Cover for the left shoulder of a toy rover. It also governs the front leg below it.

Datum: leg pivot. Angles from tailward towards up; "out" from the rover's centre plane.
- Seats 2.5 mm, in to 15.6 out, open at both ends: one on the pivot, from 18.2 out; one 12 mm behind and 6.7 above, from 18.4 out.
- Leg: eye radius 5.6, outer face 18.0, V notch 0.35 deep at 40 degrees. Its keyway (radius 3.5 to 4.6) starts at 48 degrees with the leg up and moves to higher angles as the leg drops. A fixed key begins at 88 degrees.
- End the drop at 20 degrees, as the leg comes off its pivot at 38; click the leg in its upper place; elsewhere hold its 0.8 mNm.
- Arm: ball radius 5, centred 6.5 ahead, 5.5 above, 22.6 out; swings from 27 degrees below level to 68 above.
- Gear: axis 23.6 behind, 4.9 below; radius 10.4, 18.2 to 21.6 out.
- A child presses it on, under 50 N; 100,000 a year.

Two ribbed pegs, crushed 0.2 mm in their seats, hold the cover. They go in with an estimated 22 N together, under the 50 allowed. The skin is a rounded ABS shell, about 1.35 mm thick, with a mouth at the front for the arm and a notch at the rear for the gear.

Two things reach inward to the leg. A wedge stands in the keyway from 68 to 87 degrees. The keyway's end starts at 48, so it lands on the wedge after exactly 20 degrees.

Beside the eye stands a finger 1 mm thick, 2.4 mm wide and about 6.3 mm long from the skin to where it touches the eye, with a V tooth that lies in the notch unstressed. Once the leg moves, the tooth rides on the rim and bends the finger 0.35 mm. That takes 3 × 2300 × 0.2 × 0.35 / 6.3³ = 1.9 N and drags with about 4 mNm, enough for 0.8.

The price is some 30 MPa in the finger while the leg is down. Left there for months, it will lose some of its grip.

The part in CadQuery (millimetres):

```python
"""Shoulder cover left. x runs to the tail, y up, and z outboard from the rover's centre plane; the leg pivot lies at x -14.5, y 30."""

from math import atan2, copysign, cos, degrees, pi, radians, sin, tan
import cadquery as cq


def polar(centre, radius, angle):
    return (centre[0] + radius * cos(radians(angle)), centre[1] + radius * sin(radians(angle)))


def bearing(a, b):
    return degrees(atan2(b[1] - a[1], b[0] - a[0]))


WALL = 1.2
DRAFT = 0.7
PLAY = 0.2  # running fits, on the diameter
PIN_PLAY = 0.15  # clearance of the pegs' six-sided core in the seat, on the diameter
BITE = 0.2  # crush edges and ribs, on the diameter: twice a moulding's tolerance
LEAD = 0.3  # lead-in chamfers
RECESS = 0.3
SEAT_D = 2.5
PEG_D = SEAT_D + BITE
LEG_PIVOT, LEG_STUB_D, LEG_EYE_D, LEG_DROP = (-14.5, 30), 7, 11.2, 20
KEY_SPAN, KEY_HEIGHT = 24, 0.9  # the stop keys on the stubs
LEG_KEYS = (-80, 100)
LEG_ENTRY = 38
LEG_SWEEP = LEG_ENTRY + 2
CLICK_AT = 40
CLICK_WIDTH = 2.4
CLICK_THICK = 1
CLICK_TIP = 16.6
CLICK_DEPTH = 0.35
CLICK_GAP = 0.1
KNOB = (-2.5, 36.7)
COVER_RIM = 18.4
COVER_SEAT = 15.6
COVER_ROWS = [(-24, 31.6, 40, 25.6), (-22, 29.8, 41.6, 28), (-19.5, 28.8, 42.5, 28.9), (-16.5, 28.3, 42.8, 28.6), (-13, 27.9, 42.5, 27.2), (-9.5, 27.5, 41.8, 25.3),
              (-6, 27, 40.9, 23.7), (-2.5, 27.5, 39.8, 22.6), (1.5, 29.5, 38.4, 21.8), (5.5, 32, 36.5, 20.4)]
COVER_MOUTH = [(-30, 28), (-21.6, 29.6), (-18.6, 30.8), (-17.5, 33.6), (-17.5, 36.6), (-19.3, 39.4), (-18, 44), (-30, 44)]
COVER_LIP = [(-26, 26), (-21, 26), (-19.6, 31), (-26, 31)]  # it blunts the feather edge under the mouth
COVER_NOTCH = [(-7.6, 25), (-4.6, 29), (-2.4, 34.4), (3.4, 34.8), (7, 36.4), (12, 36.4), (12, 25)]
COVER_LINE = [(-18.6, 40.6), (-15.4, 41), (-10.6, 38.4), (-7.2, 34.4), (-8.6, 32.2)]


def outline(points, z):
    """A closed polygon at height z, ready to extrude."""
    return cq.Workplane("XY", origin=(0, 0, z)).polyline(points).close()


def band(points, width):
    """The corners of a strip of even width along a line."""
    ways = [bearing(a, b) for a, b in zip(points, points[1:])]
    turns = [(b - a + 180) % 360 - 180 for a, b in zip(ways[:1] + ways, ways + ways[-1:])]
    edges = [[polar(p, width / 2 / cos(radians(turn / 2)), way + turn / 2 + side) for p, way, turn in zip(points, ways[:1] + ways, turns)] for side in (90, -90)]
    return edges[0] + edges[1][::-1]


def thumb_peg(start, end):
    """A six-sided peg with three sharp ribs that goes in with 11 N, so that a child's thumb seats both at once."""
    base = cq.Workplane("XY", origin=(0, 0, start))
    core = base.transformed(rotate=(0, 0, 30)).polygon(6, SEAT_D - PIN_PLAY).extrude(end - start)
    ribs = cq.Workplane("XY", origin=(0, 0, start)).polygon(3, PEG_D).extrude(end - start)
    point = (
        cq.Workplane("XZ")
        .polyline([(0, start), (PEG_D, start), (PEG_D, end + PEG_D / 2 + LEAD), (PEG_D / 2 - LEAD, end), (0, end)])
        .close()
        .revolve(360, (0, 0), (0, 1))
    )
    return core.union(ribs).intersect(point)


def click_plane(z):
    return cq.Workplane("XY", origin=(*LEG_PIVOT, z)).transformed(rotate=(0, 0, CLICK_AT))


def click_finger(z):
    """The section of the finger that holds the leg's eye."""
    return click_plane(z).center(LEG_EYE_D / 2 + CLICK_GAP + CLICK_THICK / 2, 0).rect(CLICK_THICK, CLICK_WIDTH)


def click_tooth(z):
    """The section of the finger's tooth."""
    rim = LEG_EYE_D / 2
    return click_plane(z).polyline([(rim - CLICK_DEPTH, 0), (rim + CLICK_GAP, -CLICK_DEPTH - CLICK_GAP), (rim + CLICK_GAP, CLICK_DEPTH + CLICK_GAP)]).close()


def cover_body(inset=0):
    """The shoulder cover's skin, or what lies inset inside it: full half ovals lofted from nose to tail."""
    sections = []
    for x, low, high, crown in COVER_ROWS:
        middle, half, rise = (low + high) / 2, max((high - low) / 2 - inset, 0.5), max(crown - COVER_RIM - inset, 0.4)
        points = [cq.Vector(x, middle + half * copysign(abs(cos(t)) ** 0.85, cos(t)), COVER_RIM + rise * abs(sin(t)) ** 0.85) for t in (k * pi / 8 for k in range(1, 8))]
        ends = cq.Vector(x, middle + half + 0.02, COVER_RIM - 0.5), cq.Vector(x, middle - half - 0.02, COVER_RIM - 0.5)
        arch = cq.Edge.makeSpline([ends[0], *points, ends[1]], tangents=[cq.Vector(0, -0.04, 1), cq.Vector(0, -0.04, -1)], parameters=list(range(9)))
        sections.append(cq.Wire.assembleEdges([arch, cq.Edge.makeLine(ends[1], ends[0])]))
    return cq.Workplane(obj=cq.Solid.makeLoft(sections))


def cover_openings():
    """What is cut away for the shoulder's swing and for the side gear."""
    openings = []
    for points, corner in ((COVER_MOUTH, 2), (COVER_LIP, 0), (COVER_NOTCH, 1)):
        sketch = cq.Sketch().polygon([*points, points[0]])
        if corner:
            sketch = sketch.vertices().fillet(corner).reset()
        openings.append(cq.Workplane("XY", origin=(0, 0, 31)).placeSketch(sketch).extrude(COVER_RIM - 1 - 31, taper=DRAFT))
    return openings


def make_cover_left():
    stop = LEG_KEYS[1] - KEY_SPAN / 2  # the near side of the upper key
    free = LEG_SWEEP - LEG_DROP
    inner, outer = (LEG_STUB_D + PLAY / 2) / 2, LEG_STUB_D / 2 + KEY_HEIGHT + PLAY / 2

    # the hollow, less the posts and ribs that stay in it
    hollow = cover_body(1.35)
    height = 30 - (COVER_RIM - 1)
    for x, y in (LEG_PIVOT, KNOB):
        radius = (PEG_D + 1) / 2
        post = cq.Solid.makeCone(radius, radius + height * tan(radians(DRAFT)), height, cq.Vector(x, y, COVER_RIM - 1))
        hollow = hollow.cut(cq.Workplane(obj=post))
    hollow = hollow.cut(cq.Workplane("XY", origin=(-3, 20, 15)).box(11, 25, 15, centered=False))
    hollow = hollow.cut(outline(COVER_NOTCH, 15).offset2D(WALL, "intersection").extrude(15))
    rib = band([LEG_PIVOT, polar(LEG_PIVOT, LEG_STUB_D / 2 + KEY_HEIGHT + PLAY, stop - free / 2)], 1.6)
    spread = (30 - COVER_RIM) * tan(radians(DRAFT))  # the ribs widen from the rim to the roof
    for section in (outline(rib, 30), click_finger(30), click_tooth(30)):
        hollow = hollow.cut(section.offset2D(spread, "intersection").extrude(COVER_RIM - 30, taper=DRAFT))
    cover = cover_body().cut(hollow)

    # panel line
    line = outline(band(COVER_LINE, 0.6), COVER_RIM + 1).extrude(30 - COVER_RIM - 1)
    cover = cover.cut(line.cut(cover_body(RECESS)))

    cover = cover.cut(cq.Workplane("XY", origin=(-30, 20, COVER_RIM - 2)).box(40, 30, 2, centered=False))
    for opening in cover_openings():
        cover = cover.cut(opening)

    peg = thumb_peg(COVER_RIM, COVER_SEAT - 0.1)
    for x, y in (LEG_PIVOT, KNOB):
        cover = cover.union(peg.translate((x, y, 0)))

    # a wedge beside the upper key ends the leg's drop before the leg can come off, and the finger holds its eye
    wedge = [(inner, stop - free), (outer, stop - free), (outer, stop - 1), (inner, stop - 1)]
    cover = cover.union(outline([polar(LEG_PIVOT, *corner) for corner in wedge], COVER_RIM).extrude(COVER_SEAT - COVER_RIM))
    for section in (click_finger(COVER_RIM), click_tooth(COVER_RIM)):
        cover = cover.union(section.extrude(CLICK_TIP - COVER_RIM))
    return cover


result = make_cover_left()
```
